Each barrel of a model capstan is built from a round core and eight upright ribs. This ring ties their upper ends together and gives the bar head its seat. There are two per model, 50 a year.

Datum: the flat joint with the head, measured downward.
- The core's 53.9 mm body and the ribs both end 4 mm below the joint. A 29.9 mm spigot of the core continues up through the ring.
- The ribs are 18 mm wide, equally spaced, and reach 49.5 mm radius.
- A steel ring of the head, with 50 mm bore radius, surrounds the top 2 mm.
- Up to four 3 mm wood screws come down from the head at 36 mm radius, midway between ribs, and reach 15 mm deep.
- The head passes 1 N m to the barrel.
- Cord turns below must keep their room: no deeper than 20 mm.

The ring has to hold the ribs sideways as well as cap them. I turn a cherry disc of 49.5 mm radius and 18 mm height, flush with the ribs and 0.5 mm inside the steel ring.

A 4 mm floor stays whole under the head. Below it, a round seat for the core and four straight slots right across the disc are routed 14 mm deep. Each slot makes the seats for two opposite ribs. They are 18.1 mm wide for glue, and all open to one face, so one setting cuts them.

What remains is eight wedges between the ribs. The screws go into four of these, where the wood is 18 mm deep: 2.1 mm pilots, 16 mm deep, with about 3.7 mm of wood to the slots on either side. Even if only two are used, 1 N m puts 1 / (2 x 0.036) = 14 N on each.

The model, in OpenSCAD:

```openscad
// Top chock. Drawn upside down, with its housings upward.

$fn = 192;

GLUE = 0.1;  // play of a glued joint in wood
PILOT_3 = 2.1;  // pilot drill in hardwood for 3 mm screws
CHOCK_PILOT = 16;
WHELPS = 8;
WHELP_W = 18;
CORE_R = 27;
CHOCK_R = 49.5;
CHOCK_H = 18;
FLOOR = 4;  // floor of the whelps' housings
SPIGOT_D = 30;  // the core's spigots
SCREW_R = 36;  // circle of screws
EPS = 0.01;

module barrel_screws() {
    for (a = [0 : 90 : 270])
        rotate(a) translate([SCREW_R, 0, 0]) children();
}

// Cuts the seats of core and whelps above the level z, and leaves the wedge-shaped chocks between them.
module whelp_housings(z) {
    difference() {
        children();
        translate([0, 0, z])
            linear_extrude(CHOCK_H) {
                circle(r = CORE_R);
                for (k = [0 : WHELPS / 2 - 1])
                    rotate((k + 0.5) * 360 / WHELPS)
                        square([4 * CHOCK_R, WHELP_W + GLUE], center = true);
            }
    }
}

module top_chock() {
    difference() {
        whelp_housings(FLOOR)
            linear_extrude(CHOCK_H)
                difference() {
                    circle(r = CHOCK_R);
                    circle(d = SPIGOT_D);
                }
        barrel_screws()
            translate([0, 0, -EPS])
                cylinder(d = PILOT_3, h = CHOCK_PILOT + EPS);
    }
}

top_chock();
```
